Design the right half of the fork that carries a track's front idler on a small crawler. Two per machine, 600 a year.

All sizes are from the idler's axis at the fork's mid-plane. The fixed axle ends in a spacer face 35.7 mm to the right, and an M10 screw enters it there. The left half meets yours on the mid-plane. A 40 mm square stem butts against the fork's back, 130 mm behind the axis and centred 15.5 mm below it.

With the idler drawn fully back, the front edge of the track beam's top comes to 145 mm behind the axis, 38 mm below it. From 52 mm below the axis down, the beam's side webs reach forward as far as 117 mm behind it; their inner faces are 60 mm from the mid-plane. The track's guide horns pass up to 35 mm from the mid-plane, their tips 60 mm from the axis.

The track pulls the idler back with up to 3.7 kN, shared by both halves. Mud packs in everywhere.

Each half takes 1.85 kN from the axle round a corner to the stem. One plate with one fold does it: a side arm with its inner face 36 mm out, 0.3 mm clear of the spacer, and a back that runs to the mid-plane, where it is welded to the other half. S235 6 mm thick is laser cut and folded at 8 mm inside radius.

The back is the part that bends. From the arm's middle to the stem's side is 19 mm, so 1,850 × 19 / (74 × 6² / 6) = 79 MPa.

The back is 74 mm high, from 44 mm below the axis to 30 mm above, and takes the whole stem with room for its weld. The arm narrows towards its rounded tip, which ends 26 mm ahead of the axis. The axle's screw gets an 11 mm hole. The back's outer face, at 130 mm, still clears the front edge of the beam's top by 15 mm. The webs reach past it, but the fork is only 42 mm wide to this side and ends 44 mm below the axis, so it passes 18 mm inside them and 8 mm above.

The part in OpenSCAD (millimetres):

```openscad
// Right fork arm.

$fn = 96;

CLEAR_10 = 11;  // clearance hole
IDLER_Y = -578;
IDLER_Z = 216;
STEM_Y = -448;
FORK_T = 6;
FORK_HALF = 36;
FORK_Z = [172, 246];
BEND_R = 8;  // inside radius

half = FORK_HALF + FORK_T;
back = STEM_Y - IDLER_Y;
low = FORK_Z[0] - IDLER_Z;
top = FORK_Z[1] - IDLER_Z;


// Points of an arc about c, from angle a to angle b.
function arc(c, r, a, b) =
    let (n = max(2, ceil($fn * abs(b - a) / 360)))
    [for (i = [0:n]) let (t = a + (b - a) * i / n) c + r * [cos(t), sin(t)]];


// The section of the bent sheet, seen from above.
module folded() {
    c = [half - FORK_T - BEND_R, back - FORK_T - BEND_R];
    polygon(concat(
        [[half, -30]],
        arc(c, BEND_R + FORK_T, 0, 90),
        [[0, back], [0, back - FORK_T]],
        arc(c, BEND_R, 90, 0),
        [[half - FORK_T, -30]]
    ));
}


// The arm's outline, seen from the side: x is along the arm, y is up.
module side() {
    front = -26;
    nose_z = -24;
    nose_r = 20;
    heel_y = back - 40;
    heel_r = 40;
    slope = atan2(nose_z - low, heel_y - front);
    polygon(concat(
        [[back + 1, low], [back + 1, top]],
        arc([front + nose_r, top - nose_r], nose_r, 90, 180),
        arc([front + nose_r, nose_z + nose_r * tan(45 - slope / 2)], nose_r, 180, 270 - slope),
        arc([heel_y + heel_r * tan(slope / 2), low + heel_r], heel_r, 270 - slope, 270)
    ));
}


// Half the idler's fork, about the idler's axis: a brake can't fold so deep a U
module fork_arm() {
    difference() {
        intersection() {
            translate([0, 0, low - 1])
                linear_extrude(top - low + 2)
                    folded();
            translate([-1, 0, 0])
                rotate([90, 0, 90])
                    linear_extrude(half + 2)
                        side();
        }
        rotate([0, 90, 0])
            cylinder(d = CLEAR_10, h = half + 1);
    }
}


mirror([1, 0, 0])
    fork_arm();
```
